- Keeps rain and dirt off the main switch in a drone's side panel; ground staff open it with a finger, outdoors, several times a day.
- Datum: middle of the recess mouth, on the panel's outer face; x toward the nose.
- Recess: mouth 42 × 18 mm, upper front corner cut off by 7.2 mm, corners rounded to 4 mm, 5 mm deep, walls tapering 1°, floor 2 mm thick.
- Switch cap: 14 mm across and 1.8 mm high inside the recess, centred at x −11.
- A 2.7 mm hole goes through the floor at x 6.
- Finger hollow in the panel's outer face, in front of the mouth: 14 × 14 mm, 0.7 mm deep, centred at x 31 and 2 mm below the datum.
- Open, the flap must stay with the aircraft and swing clear of the switch.
- Quantity: 500 a year.

A hinged lid would need a pin and a seal. One piece of EPDM does both jobs and stands weather, so the flap is pressed in rubber.

A plate 48 × 24 mm and 1.2 mm thick covers the mouth by 3 mm all round. Behind it a lip 1.5 mm thick reaches 4 mm into the recess. It is 0.1 mm larger than the mouth on each side, and the recess tapers, so it grips by itself. The lip is a ring, which leaves room for the switch cap.

The tether is 2.5 mm thick and 16 mm long. Less 5 mm of recess and 2 mm of floor, the flap comes out 9 mm and can then turn aside. With the tether at x 6 it doesn't swing clear of the switch: its long edges lie 12 mm from the tether and the cap begins at 10 mm, so even at a quarter turn the flap covers 2 mm of the cap. The tether therefore stands 3 mm nearer the nose, at x 9: the cap then begins at 13 mm, and a quarter turn leaves 1 mm clear. The panel's designer is asked to move the hole in the recess floor by the same 3 mm, from x 6 to x 9. A tapered barb, 3.5 mm across, squeezes through the 2.7 mm hole once and stays. A tab reaches 6 mm past the front edge for the finger.

The model, in build123d:

```python
"""Right flap."""

from math import radians, sin, tan
from build123d import *

DRAFT = 1
PORT = (30, 50)
PORT_SIZE = (48, 24)
PORT_BEVEL = 9
TETHER_X = 39
TETHER_L = 16


def slope(length, angle=DRAFT):
    return length * tan(radians(angle))


def grid(pitch, about=(0, 0)):
    return [(about[0] + a * pitch[0] / 2, about[1] + b * pitch[1] / 2) for a, b in ((-1, -1), (1, -1), (1, 1), (-1, 1))]


def counterclockwise(points):
    area = sum(p[0] * q[1] - q[0] * p[1] for p, q in zip(points, points[1:] + points[:1]))
    return points if area > 0 else points[::-1]


def corners(points):
    """Each corner of an outline, with the ways to its neighbours and its radius."""
    points = counterclockwise(list(points))
    spots = [Vector(p[0], p[1]) for p in points]
    for k, p in enumerate(spots):
        yield p, (spots[k - 1] - p).normalized(), (spots[(k + 1) % len(spots)] - p).normalized(), (*points[k], 0)[2]


def inset(points, by, radii=None):
    """The outline moved inward; its corner radii follow, or shrink by radii."""
    moved = []
    for p, back, ahead, r in corners(points):
        a, b = Vector(back.Y, -back.X), Vector(-ahead.Y, ahead.X)
        q = p + (a + b) * (by / (1 + a.dot(b)))
        less = (by if radii is None else radii) * (1 if ahead.cross(back).Z > 0 else -1)
        moved.append((q.X, q.Y, max(r - less, 0.4) if r else 0))
    return moved


def outline(points, plane=Plane.XY):
    """A face from corners (x, y) or (x, y, radius)."""
    bends, edges = [], []
    for p, back, ahead, r in corners(points):
        half = radians(back.get_angle(ahead)) / 2
        bends.append((p + back * (r / tan(half)), p + (back + ahead).normalized() * (r / sin(half) - r), p + ahead * (r / tan(half))) if r else (p,))
    for bend, following in zip(bends, bends[1:] + bends[:1]):
        if len(bend) > 1:
            edges.append(Edge.make_three_point_arc(*bend))
        if (following[0] - bend[-1]).length > 1e-5:
            edges.append(Edge.make_line(bend[-1], following[0]))
    return plane * Face(Wire(edges))


def oblong(w, h, r, about=(0, 0)):
    return [(x, y, r) for x, y in grid((w, h), about)]


def prism(points, plane, height, draft=0):
    """The outline raised from its plane, narrowing by the draft angle."""
    if not draft:
        return Solid.extrude(outline(points, plane), plane.z_dir * height)
    ends = outline(inset(points, 0), plane), outline(inset(points, slope(abs(height), draft)), plane.offset(height))
    return Solid.make_loft([face.outer_wire() for face in ends], ruled=True)


def peg(start, way, d, length, draft=0):
    """A round boss or bore, narrowing by the draft angle."""
    plane = Plane(origin=start, z_dir=way)
    return Solid.make_cone(d / 2, d / 2 - slope(length, draft), length, plane) if draft else Solid.make_cylinder(d / 2, length, plane)


Z = Vector(0, 0, 1)


def bevelled(w, h, r, about=(0, 0)):
    """An oblong with its upper front corner cut off."""
    a, b, (x, z, _), d = oblong(w, h, r, about)
    return [a, b, (x, z - PORT_BEVEL, r), (x - PORT_BEVEL, z, r), d]


edge = bevelled(*PORT_SIZE, 7)
lip, tail = inset(edge, 2.9), (TETHER_X - PORT[0], 0)
with BuildPart() as flap:
    add(prism(edge, Plane.XY, 1.2, 30))
    add(prism(oblong(12, 9, 3, (PORT_SIZE[0] / 2, -2)), Plane.XY, 1.2))  # lift tab
    add(prism(lip, Plane.XY, -4).cut(prism(inset(lip, 1.5), Plane.XY, -4, 2)))  # grips in the recess
    add([peg((*tail, 0), -Z, 2.5, TETHER_L), peg((*tail, -TETHER_L), -Z, 3.5, 3, 15)])  # tether and its barb

result = flap.part
```
